- Carries 16 A from a bare copper rail to one blade of an IEC 60320 C20 plug.
- Blade: 6 wide, 2 thick. Its middle may lie 0.5 off the contact's, along its width.
- The rail, 2.5 round, lies 26 behind the outlet's front and runs square to the blade's flat sides. The contact is threaded on from the rail's end, then soldered.
- The pocket is 5.6 across the blade's thickness and 11 along its width, with the contact's middle at least 5.4 from either side.
- A ledge 16.3 deep, from 3.5 off the contact's middle, takes forward pull; a plate 29.35 deep takes the push.
- Three contacts together hold the plug with 15 to 60 N, so each bears up to 20 N.
- Solder alone may not hold it on the rail.
- Needed: 360,000 a year.

Because the rail runs square to the blade's flat sides, it can pass straight through both tails. Each tail is flat, with a 2.6 mm eye at 26 mm deep and 1.2 mm of metal on either side. Once threaded, the contact can't leave the rail, whatever the solder does. The tails end 29.2 mm deep, just short of the plate that backs them.

The strip is tinned phosphor bronze, 0.76 mm thick, pierced and folded in a progressive die. Its channel is 5.4 mm wide to fit the pocket, and the web rests on the ledge when the plug is pulled.

The leaves are 5 mm wide with a throat of 1.2 mm, so the blade moves each by 0.4 mm. I estimate 11.5 N a leaf, to be tested. At a friction of 0.3 six leaves hold 21 N, above the least 15. The root notch is the most stressed place.

The model, in FreeCAD:

```python
"""C19 contact."""

from math import cos, radians, sin

import FreeCAD as App
import Part
from FreeCAD import Vector

RAIL_Y = 26
EYE = 2.6
SPRING_WIDTH, THROAT = 5, 1.2  # 16 A, 11.5 N a leaf
CONTACT_T, CONTACT_R, CHANNEL_W, CHANNEL_Z = 0.76, 1.52, 5.4, (16.3, 20.3)
RELIEF, RELIEF_R = 0.5, 0.45
FLAT, LEAN, FLARE, TIP = 0.8, 9, 35, 0.9
EYE_END = RAIL_Y + 3.2

BENDS = 2 * CONTACT_R + CONTACT_T  # the radii of two opposite bends together


def slope(lean, gap):
    """The straight between two bends that lead from the channel's flange, at this lean, to a gap."""
    return ((CHANNEL_W - gap) / 2 - CONTACT_T - BENDS * (1 - cos(radians(lean)))) / sin(radians(lean))


def along(point, lean, length):
    """The point this far down a straight that leans inward."""
    return point[0] - length * sin(radians(lean)), point[1] - length * cos(radians(lean))


def across(point, lean, distance):
    """The point this far outward, square to a straight that leans inward."""
    return point[0] + distance * cos(radians(lean)), point[1] - distance * sin(radians(lean))


def side(points):
    """The edges of one side of a leaf: three straights with a bend between each two."""
    a, b, c, d, e, f, g, h = points
    return [
        Part.LineSegment(a, b).toShape(),
        Part.Arc(b, c, d).toShape(),
        Part.LineSegment(d, e).toShape(),
        Part.Arc(e, f, g).toShape(),
        Part.LineSegment(g, h).toShape(),
    ]


def rounded_block(width, depth, height, radius):
    """A block from the contact's front edge, with its two upright back edges rounded."""
    block = Part.makeBox(width, depth, height, Vector(-width / 2, -edge, CHANNEL_Z[0]))
    back = [
        e for e in block.Edges
        if e.BoundBox.ZLength > height / 2 and abs(e.CenterOfMass.y - (depth - edge)) < 1e-6
    ]
    return block.makeFillet(radius, back)


x, edge, root = (CHANNEL_W - CONTACT_T) / 2, SPRING_WIDTH / 2, CONTACT_R + CONTACT_T

# The middle of a leaf's sheet, from the channel to the tip
p0 = (x, CHANNEL_Z[0])
p1 = along(p0, 0, FLAT)
centre1 = across(p1, 0, -BENDS / 2)
mid1 = across(centre1, LEAN / 2, BENDS / 2)
p2 = across(centre1, LEAN, BENDS / 2)
p3 = along(p2, LEAN, slope(LEAN, THROAT))
centre2 = across(p3, LEAN, BENDS / 2)
mid2 = across(centre2, (LEAN - FLARE) / 2, -BENDS / 2)
p4 = across(centre2, -FLARE, -BENDS / 2)
p5 = along(p4, -FLARE, TIP)
stations = [
    (p0, 0), (p1, 0), (mid1, LEAN / 2), (p2, LEAN),
    (p3, LEAN), (mid2, (LEAN - FLARE) / 2), (p4, -FLARE), (p5, -FLARE),
]
outer, inner = [
    [Vector(px, -edge, pz) for px, pz in (across(p, lean, d) for p, lean in stations)]
    for d in (CONTACT_T / 2, -CONTACT_T / 2)
]

outline = Part.Wire(
    side(outer)
    + [Part.LineSegment(outer[-1], inner[-1]).toShape()]
    + side(inner[::-1])
    + [Part.LineSegment(inner[0], outer[0]).toShape()]
)
leaf = Part.Face(outline).extrude(Vector(0, SPRING_WIDTH, 0))

tail = Part.makeBox(
    CONTACT_T, SPRING_WIDTH, EYE_END - CHANNEL_Z[1],
    Vector(x - CONTACT_T / 2, -edge, CHANNEL_Z[1]),
)

channel_h = CHANNEL_Z[1] - CHANNEL_Z[0]
channel = rounded_block(CHANNEL_W, SPRING_WIDTH + RELIEF + root, channel_h, root)
hollow = rounded_block(
    CHANNEL_W - 2 * CONTACT_T, SPRING_WIDTH + RELIEF + CONTACT_R, channel_h, CONTACT_R
)

origin, x_axis = Vector(0, 0, 0), Vector(1, 0, 0)
clip = channel.cut(hollow).multiFuse(
    [leaf, leaf.mirror(origin, x_axis), tail, tail.mirror(origin, x_axis)]
).removeSplitter()
relief_edges = [
    e for e in clip.Edges
    if any(
        all(abs(v.Y - edge) < 1e-4 and abs(v.Z - z) < 1e-4 for v in e.Vertexes)
        for z in CHANNEL_Z
    )
]
clip = clip.makeFillet(RELIEF_R, relief_edges)

eye = Part.makeCylinder(EYE / 2, 2 * CHANNEL_W, Vector(-CHANNEL_W, 0, RAIL_Y), x_axis)

result = clip.cut(eye)
Part.show(result)
```
